Changing a lamp starts with lifting this lid off the tower's cap, and its six springs must come away with it. The cap offers a hexagonal ledge, 187.3 mm across flats and 3 mm deep, with M3 threads at the corners on a 96 mm radius. Taking the ledge as z = 0, six lamp sockets stand on a 70 mm radius towards the corners, each with a spring seat 14.6 mm wide at z = −16.7. The springs are 14 mm outside, of 1 mm wire, and push with 5.3 N each. No socket may rise more than 1.5 mm, or its lamp could lose contact. The cap's inner sleeves end at z = −8. Stray UV-C reaches the lid; 20 a year are needed.

Each spring needs something to hold it and each socket a stop, and one peg does both. It is 11 mm in diameter, inside the spring's 12 mm bore, and 15.5 mm long, so a socket can lift 16.7 − 15.5 = 1.2 mm before it touches. At the root the peg thickens to 11.6 mm over two turns of wire, where the end coil is bonded with silicone and stays with the lid.

Pegs and ribs on a thin plate are easy to print and dear to mill, so at this volume I choose sintered PA12, painted against the UV-C.

The plate is 3 mm thick, flush with the cap's rim, with 0.3 mm of play at each flat. The springs lift it with 6 × 5.3 = 32 N in all, close to the six corner screws. Ribs across the middle and between the pegs keep it flat. They are 6 mm deep, which leaves 2 mm above the cap's sleeves.

The part in CadQuery (millimetres):

```python
"""Cap lid. A peg holds each spring and stops the upper socket; ribs run between them."""

import math
import cadquery as cq

CASE_TOP = 255
PEDESTAL_H = 121
LID_T = 10
LID_Z = CASE_TOP + PEDESTAL_H
LID_TOP = LID_Z + LID_T
LAMPS, LAMP_R, LAMP_Z = 6, 70, 362
LAMP_L = 589.8
SOCKET_H = 14
SOCKET_RECESS = (14.6, 1.5)
RING_H = 7
COLUMN_L = 550
COLUMN_Z = LID_TOP + RING_H
CAP_R = 111
CAP_H = 34
CAP_LID = 3
CAP_Z = COLUMN_Z + COLUMN_L + RING_H
CAP_SCREW_R = 96
CAP_LEDGE = 2.5
SPRING_D = 14
SPRING_WIRE = 1
SPRING_Z = LAMP_Z + LAMP_L + SOCKET_H - SOCKET_RECESS[1]
SPRING_L = round(CAP_Z + CAP_H - CAP_LID - SPRING_Z, 1)
LAMP_PLAY = 1.2


def polar(r, degrees):
    return r * math.cos(math.radians(degrees)), r * math.sin(math.radians(degrees))


def ring_of(r, count, start=0):
    return [polar(r, start + 360 * k / count) for k in range(count)]


def flat_of(r):
    return r * math.cos(math.radians(30))


LAMP_PLACES = ring_of(LAMP_R, LAMPS)
CAP_SCREWS = ring_of(CAP_SCREW_R, 6)

coil = SPRING_D / 2 - SPRING_WIRE
lid = (
    cq.Workplane("XY")
    .polygon(6, 2 * (CAP_R - (CAP_LEDGE + 0.3) / flat_of(1)))
    .extrude(CAP_LID)
    .edges("|Z")
    .fillet(4)
)

pegs = cq.Workplane("XY").pushPoints(LAMP_PLACES).circle(coil - 0.5).extrude(-(SPRING_L - LAMP_PLAY))
# the end coil is bonded here with silicone, so that it comes off with the lid
seats = cq.Workplane("XY").pushPoints(LAMP_PLACES).circle(coil - 0.2).extrude(-2 * SPRING_WIRE)
lid = lid.union(pegs).union(seats)

rib = cq.Workplane("XY").rect(2 * (LAMP_R - SPRING_D), 2.5).extrude(-6)
for angle in (0, 120, 240):
    lid = lid.union(rib.rotate((0, 0, 0), (0, 0, 1), angle))

outer_ribs = (
    cq.Workplane("XY")
    .polarArray(flat_of(LAMP_R), 30, 360, 6)
    .rect(2.5, LAMP_R - 2 * SPRING_D)
    .extrude(-6)
)
lid = lid.union(outer_ribs)

screw_holes = cq.Workplane("XY").pushPoints(CAP_SCREWS).circle(3.6 / 2).extrude(CAP_LID)
lid = lid.cut(screw_holes)

result = lid
```
